- This fixed axle carries the free-running upper wheel of a band saw on a sliding block.
- Distances run along the axis from the wheel's middle plane, positive towards the block.
- Bearings: two 6304 (20 x 52 x 15 mm), pressed into the wheel, with outer faces at -22 and +22. A 14 mm spacer parts their inner rings, which are 30.2 mm across at the shoulder.
- In front, an M16 nut 14.8 mm high on a 3.5 mm lock washer clamps the inner rings.
- Block: its face is at +26, with a 20 mm bore 42 mm deep. An upright 5 mm pin crosses the bore at +33.
- The wheel's hub must stay clear of the block.
- Load: 2,600 N downwards at 0, always in the same direction.
- The wheel comes off for service. Oil mist and fine chips; 400 a year.

The axle is a cantilever with a steady load, so I turn it from C45 bar, 110 mm long, and grind both seats to 19.99 mm.

The load never turns round the inner rings, so they can sit with a light sliding fit, and the wheel comes off with its bearings. The front seat stops 1 mm inside the first bearing's face. The nut therefore clamps the rings and not a step of the axle.

A 28 mm collar, 4 mm thick, lies between the rear bearing and the block. It keeps the hub off the block, and being smaller than 30.2 mm it touches only the inner ring.

The tail fills 40 mm of the bore. A 5 mm cross hole for the pin keeps it from turning or pulling out. That hole is the weakest section: 2,600 x 26 x 33/40 = 56 N m over about 450 mm³ is 124 MPa, and C45 yields above 300.

The M16 thread ends in a 13 mm relief groove. Centre holes in both ends carry the axle for grinding.

CAD program (OpenSCAD, mm):

```openscad
// Upper axle.

$fn = 96;

CENTRE = 4.5;
BLADE_X = 50;
UPPER_HUB_L = 44;
AXLE_SEAT = 19.99;
SLIDE_BOSS_X = 76;
AXLE_ENDS = [-44, 66];
AXLE_COLLAR_D = 28;
AXLE_PIN_X = 83;
THREAD_D = 16;
PITCH = 2;
PIN_D = 5;
eps = 0.1;

// Diameter and width of the groove in which a thread ends at a shoulder.
neck = THREAD_D - 1.5 * PITCH;
relief = max(2, 2 * PITCH - 0.5);

tip = AXLE_ENDS[0];
end = AXLE_ENDS[1];
half = UPPER_HUB_L / 2;
seat = AXLE_SEAT / 2;
shoulder = SLIDE_BOSS_X - BLADE_X;
thread = THREAD_D / 2;
centre_r = CENTRE * tan(30);

// M16, shaft seats 6304, collar, tail
module axle() {
    rotate_extrude()
        polygon([
            [0, tip + CENTRE],  // centre hole
            [centre_r, tip],
            [thread - 1.5, tip],
            [thread, tip + 1.5],
            [thread, 1 - half - relief],
            [neck / 2, 1 - half - relief],
            [neck / 2, 1 - half],
            [seat - 0.5, 1 - half],
            [seat, 1.5 - half],
            [seat, half],
            [AXLE_COLLAR_D / 2, half],
            [AXLE_COLLAR_D / 2, shoulder],
            [seat, shoulder],
            [seat, end - 1],
            [seat - 1, end],
            [centre_r, end],
            [0, end - CENTRE]  // centre hole
        ]);
}

difference() {
    axle();
    // pin hole
    translate([0, 0, AXLE_PIN_X - BLADE_X])
        rotate([90, 0, 0])
            cylinder(d = PIN_D, h = 2 * (seat + eps), center = true);
}
```
